The drive of a wafer lifter needs a guard that a fitter can remove without taking out any screws. It fits round two seats of 51.88 mm diameter. With the lower plate's underside as zero, the seats run from 0 to 21 and from 109.5 to 121 mm, and a 55 mm rim begins at 121. Each seat has two M2 threads, at heights 7.5 and 118.5 mm and at angles of -14 and 257 degrees; the screw heads are 4 mm across. Switches and the rail that carries them project between 290 and 326 degrees and must stay free. Leads lie on the outside, and the whole drive passes a 63 mm hole, so the guard should stay within 55 mm. Output is 300 lifters a year.

It carries no load and must be thin, because the leads lie on top of it. Stainless sheet 304 of 0.5 mm is cut flat by laser, with all its openings, and rolled to 52 mm inside. That makes 53 mm outside, and no tool has to be paid for.

The sheet wraps 310 degrees and leaves a gap from 283 to 333 degrees for the switches. It is 120.7 mm long, 0.3 mm short of the rim.

To come off over loosened screws it slides down. At the lower screws it has keyholes, a 2.4 mm slot leading to a 5 mm hole 5 mm higher, which passes the 4 mm head. At the upper screws the slots are open to the edge. Both rows of screws lie near the gap, where the sheet springs out easily. Corners are rounded to 1 mm and the edges polished, since hands and leads touch them.

CAD program (build123d, mm):

```python
"""Cover."""

from build123d import *

CLEAR = {2: 2.4, 2.5: 2.9, 3: 3.4, 4: 4.5, 5: 5.5}
BODY_L = 121
COVER_D, COVER_T = 52, 0.5  # inside
COVER_FROM, COVER_TO = -27, 283  # the rest is the switches' slot
COVER_SCREW_ANGLES = (-14, 257)
COVER_SCREW_LOW = -239.5
COVER_SCREW_HIGH = -128.5
KEYHOLE_D, KEYHOLE_RUN, COVER_SLOT_RUN, COVER_CORNER = 5, 5, 2, 1
RING_Z = -BODY_L
RING_RIM = 5
END_Z = -247
COVER_L = RING_Z - RING_RIM - 0.3 - END_Z


def cover_openings():
    """The keyhole and the open slot of one row of cover screws; y runs along the cover, which slides down off loosened screws."""
    with BuildSketch() as openings:
        with Locations((0, COVER_SCREW_LOW - END_Z + KEYHOLE_RUN)):
            Circle(KEYHOLE_D / 2)
        with Locations((0, COVER_SCREW_LOW - END_Z + KEYHOLE_RUN / 2)):
            SlotCenterToCenter(KEYHOLE_RUN, CLEAR[2], rotation=90)
        SlotCenterPoint((0, COVER_L), (0, COVER_SCREW_HIGH - END_Z - COVER_SLOT_RUN), CLEAR[2])
    return openings.sketch


with BuildPart() as cover:
    with BuildSketch(Plane.XZ.rotated((0, 0, COVER_FROM))):
        with Locations((COVER_D / 2, 0)):
            Rectangle(COVER_T, COVER_L, align=(Align.MIN, Align.MIN))
    revolve(axis=Axis.Z, revolution_arc=COVER_TO - COVER_FROM)
    fillet(cover.edges().sort_by(SortBy.LENGTH)[:4], COVER_CORNER)
    for angle in COVER_SCREW_ANGLES:
        with BuildSketch(Plane.YZ.rotated((0, 0, angle))):
            add(cover_openings())
        extrude(amount=COVER_D, mode=Mode.SUBTRACT)

result = cover.part
```
